A robot's main axes end their travel against round stops. Each arm has five of these pins: three carry a rubber-like sleeve, and two strike such a sleeve bare. Datum: the face that the pin stands on.

- Seats: reamed holes 20 H7, 56 mm deep, some in cast iron and some in sand-cast aluminium that yields at about 165 MPa.
- Sleeve: bore 19.6, outside 32, 30 mm long.
- Worst drive load: 16 kN sideways, centred 17 mm above the face. The pin must stay straight.
- In a crash at full speed the pin may be lost, but its seat must survive.
- A bent pin must come out from the front, as the holes are blind.
- Pins must not work loose.
- 1,500 a year.

This pin is a fuse, so it must be strong enough and no stronger. The drive puts 16 kN × 17 mm = 272 N m on it. A 20 mm round section has 785 mm³, so the stress at its surface is 346 MPa, about the yield of S355. The core stays elastic and keeps the pin straight. The pin begins to fold at about 20³/6 × 345 = 460 N m. A hardened pin would pass more of the crash on to the casting, so it stays soft.

The seat must outlast that. With 55 mm in the hole, these 460 N m press the aluminium at its mouth with about 150 MPa, below its yield. At 30 mm it would be over 300. But the steel hardens as it folds, and hot-rolled S355 may reach 630 MPa. The pin then passes on up to 20³/6 × 630 = 840 N m, or about 260 MPa at the mouth, which yields and may be bruised. The seat as a whole still holds, but only just: at 165 MPa, its upper 35.3 mm push against the load and its lower 19.7 mm push with it, which leaves 165 × 20 × 15.6 = 51.5 kN, or 875 N m at 17 mm. So the bar must not be cold-drawn, which would make it stronger still.

The pin stands 30 mm proud, the sleeve's length. It is turned, then ground 0.035 mm over 20 mm, for a press fit. Both ends have 1 mm chamfers.

An M8 thread, 11 mm deep, in the free end takes a puller. Its drill stops well above the face, so the section that bends is solid.

The part in CadQuery (millimetres):

```python
"""Stop pin."""

from math import radians, tan
import cadquery as cq

PITCH = {3: 0.5, 4: 0.7, 5: 0.8, 6: 1, 8: 1.25, 10: 1.5, 12: 1.75}
DRILL_POINT = 140

STOP_PIN_D = 20
PIN_GRIP = 0.035
BUFFER_LONG = 30
PIN_SEAT = 55  # this pin's, in aluminium and grey iron
EDGE = 1
PULLING_THREAD_D = 8
PULLING_THREAD_DEPTH = 11

pitch = PITCH[PULLING_THREAD_D]
core_r = round(PULLING_THREAD_D - pitch + 0.01, 1) / 2
thread_floor = BUFFER_LONG - PULLING_THREAD_DEPTH
drill_floor = thread_floor - 2 * pitch  # the drill runs on past the thread
point = core_r / tan(radians(DRILL_POINT / 2))

pulling_thread = (
    cq.Workplane("XZ")
    .polyline([
        (0, BUFFER_LONG),
        (PULLING_THREAD_D / 2, BUFFER_LONG),
        (PULLING_THREAD_D / 2, thread_floor),
        (core_r, thread_floor),
        (core_r, drill_floor),
        (0, drill_floor - point),
    ])
    .close()
    .revolve(360, (0, 0), (0, 1))
)

result = (
    cq.Workplane("XY", origin=(0, 0, -PIN_SEAT))
    .circle((STOP_PIN_D + PIN_GRIP) / 2)
    .extrude(PIN_SEAT + BUFFER_LONG)
    .faces("<Z or >Z")
    .edges()
    .chamfer(EDGE)
    .cut(pulling_thread)
)
```
